Air has to be let out of a brake cylinder at the wheel, through a valve that a mechanic opens with a spanner and closes again.

Datum: the rim where a 2.5 mm drilling meets a 120° conical seat in aluminium; z points outward.

- Port: M7 x 1, core 6 mm. Full thread runs from z 4.5 to 12.7, with unfinished turns below it.
- The port's face is at z 13. A 2 mm steel plate lies on it, with a 12 mm opening round the port. The spanner works behind the plate.
- A 5 mm hose is pushed on and must not slip off.
- Within one turn the flow area must be at least that of a 1.4 mm hole.
- Closed, it holds 20 MPa.
- Brake fluid inside, road salt outside.
- 100,000 a year.

One hollow screw can be valve, spanner grip and hose nipple. It is turned from C45 hexagon bar, so the flats need no milling, and zinc plated against salt. Cone and thread are cut in one chucking to keep them true to each other.

The cone is 116°, slightly sharper than the seat, so it seals on the 2.5 mm rim. A plain 5.5 mm nose follows, and the thread starts at z 5, above the port's unfinished turns.

One turn lifts the cone 1 mm. Fluid passes the nose, enters a 1.6 mm cross hole and leaves by a 2.2 mm bore. The cross hole has 2.0 mm² and the ring round the nose 4.5 mm², against the 1.5 mm² asked for. But fluid turns into the hole from a gap that is only 0.25 mm at its narrowest, so the flow must be tested.

The 8 mm hexagon starts at z 16, 1 mm behind the plate, and its 9.2 mm corners pass the 12 mm opening. The nipple is 6.5 mm across with a tapered end, so the hose stretches over it and grips in the 5 mm throat behind.

CAD program (OpenSCAD, mm):

```openscad
// Bleed screw.

$fn = 96;

DRILL_POINT = 118;
BLEED_D = 7;
VENT_D = 2.5;
// a little sharper than the seat, so that it seals on the rim
CONE_D = 5.5;
CONE_TIP_D = 1.5;
CONE_ANGLE = 116;
// seated, the thread ends short of the port's unfinished turns
THREAD_Z = 5;
RELIEF_Z = 14;
HEX_Z = 16;
RELIEF_D = 5.7;
// 8 mm spanner, 6 N m at most
HEX_AF = 8;
HEX_L = 4.5;
THROAT_D = 5;
THROAT_L = 2.5;
// for a 5 mm hose
NIPPLE_D = 6.5;
NIPPLE_L = 3.5;
NIPPLE_LEAD = 1.5;
// the cross hole pierces one wall
WAY_D = 2.2;
CROSS_D = 1.6;
CROSS_Z = 2.2;
NIPPLE_Z = HEX_Z + HEX_L + THROAT_L;
SCREW_TOP = NIPPLE_Z + NIPPLE_L;
eps = 0.01;

// Length of a drill's point, or of another cone.
function point_length(d, angle = DRILL_POINT) = d / 2 / tan(angle / 2);

// The bleed screw's turned outline in [r, z], from cone to nipple; the largest radius just clears the hexagon's corners.
function screw_outline() =
    let (
        corner = HEX_AF / sqrt(3) + eps,
        bevel = (corner - HEX_AF / 2) * tan(30),
        cone = [for (d = [CONE_TIP_D, CONE_D]) [d / 2, (d - VENT_D) / 2 / tan(CONE_ANGLE / 2)]]
    )
    concat(cone, [
        [CONE_D / 2, THREAD_Z],
        [BLEED_D / 2, THREAD_Z + (BLEED_D - CONE_D) / 2],
        [BLEED_D / 2, RELIEF_Z],
        [RELIEF_D / 2, RELIEF_Z],
        [RELIEF_D / 2, HEX_Z],
        [corner, HEX_Z],
        [corner, HEX_Z + HEX_L - bevel],
        [HEX_AF / 2, HEX_Z + HEX_L],
        [THROAT_D / 2, HEX_Z + HEX_L],
        [THROAT_D / 2, NIPPLE_Z],
        [NIPPLE_D / 2, NIPPLE_Z],
        [NIPPLE_D / 2, SCREW_TOP - NIPPLE_LEAD],
        [THROAT_D / 2, SCREW_TOP]
    ]);

module screw() {
    outline = screw_outline();
    rotate_extrude()
        polygon(concat(
            [[0, outline[0][1]]],
            outline,
            [
                [WAY_D / 2, SCREW_TOP],
                [WAY_D / 2, CROSS_Z],
                [0, CROSS_Z - point_length(WAY_D)]
            ]
        ));
}

module hexagon() {
    cylinder(d = 2 * HEX_AF / sqrt(3), h = 2 * (SCREW_TOP + eps), center = true, $fn = 6);
}

module cross_hole() {
    translate([0, 0, CROSS_Z])
        rotate([90, 0, 0])
            rotate_extrude()
                polygon([
                    [0, -point_length(CROSS_D)],
                    [CROSS_D / 2, 0],
                    [CROSS_D / 2, CONE_D],
                    [0, CONE_D]
                ]);
}

difference() {
    intersection() {
        screw();
        hexagon();
    }
    cross_hole();
}
```
